Our cable junction box is wider than the post it has to hang on, so its screws miss the post. Design what goes between them.

The post is upright steel box tube with a face 50.8 mm wide, wall 2.4, and 180 mm of clear length. Take the box's middle as datum, on the post's centre line, 80 mm above the clear length's lower end; x runs along the post, y across it. The box is 120 x 80 mm, long side upright. It takes two M4 screws, at (52, -32) and (-52, 32), and they reach 5 mm beyond its back. With its cables it weighs well under 2 kg. It rocks gently with the post, inside a closed skin. 60 a year.

Both screws sit 32 mm from the centre line and the post ends at 25.4, so the metal only has to reach past the post at two opposite corners. The outline is a slanted four-sided plate with 8 mm corners that covers those two and leaves the other two out.

I cut it from 3 mm S235 plate. That gives four turns of M4 thread, plenty for a light box, and the screws go in from the front with no nuts. Their tips come out about 2 mm behind the plate, beside the post and clear of it.

The flat middle is welded to the post's face. The strip stays within the box's own 120 x 80 mm, so no edge is left for cables to chafe on.

CAD program (FreeCAD, mm):

```python
"""Box strip. It carries the cable junction box on its post."""

import math
import FreeCAD as App
import Part
from FreeCAD import Vector

T3 = 3.04
JUNCTION_SCREWS = [(52, -32), (-52, 32)]


def belt(*circles):
    """The outline that a belt takes round circles (x, y, radius), listed anticlockwise."""
    lines = []
    for (x0, y0, r0), (x1, y1, r1) in zip(circles, circles[1:] + circles[:1]):
        a = math.atan2(y1 - y0, x1 - x0) - math.acos((r0 - r1) / math.hypot(x1 - x0, y1 - y0))
        start = Vector(x0 + r0 * math.cos(a), y0 + r0 * math.sin(a), 0)
        end = Vector(x1 + r1 * math.cos(a), y1 + r1 * math.sin(a), 0)
        lines.append((start, end, a))
    edges = []
    for (start, end, a), (following, _, b), (x, y, r) in zip(lines, lines[1:] + lines[:1], circles[1:] + circles[:1]):
        middle = a + (b - a) % (2 * math.pi) / 2
        edges.append(Part.LineSegment(start, end).toShape())
        edges.append(Part.Arc(end, Vector(x + r * math.cos(middle), y + r * math.sin(middle), 0), following).toShape())
    return Part.Face(Part.Wire(edges))


def plate(outline, thickness, holes=()):
    """A flat piece with holes (point, diameter)."""
    part = outline.extrude(Vector(0, 0, thickness))
    for (x, y), d in holes:
        part = part.cut(Part.makeCylinder(d / 2, thickness + 2, Vector(x, y, -1)))
    return part


(x, y), _ = JUNCTION_SCREWS

result = plate(belt((x, y, 8), (x, 8, 8), (-x, -y, 8), (-x, -8, 8)), T3, [(p, 4) for p in JUNCTION_SCREWS])
Part.show(result)
```
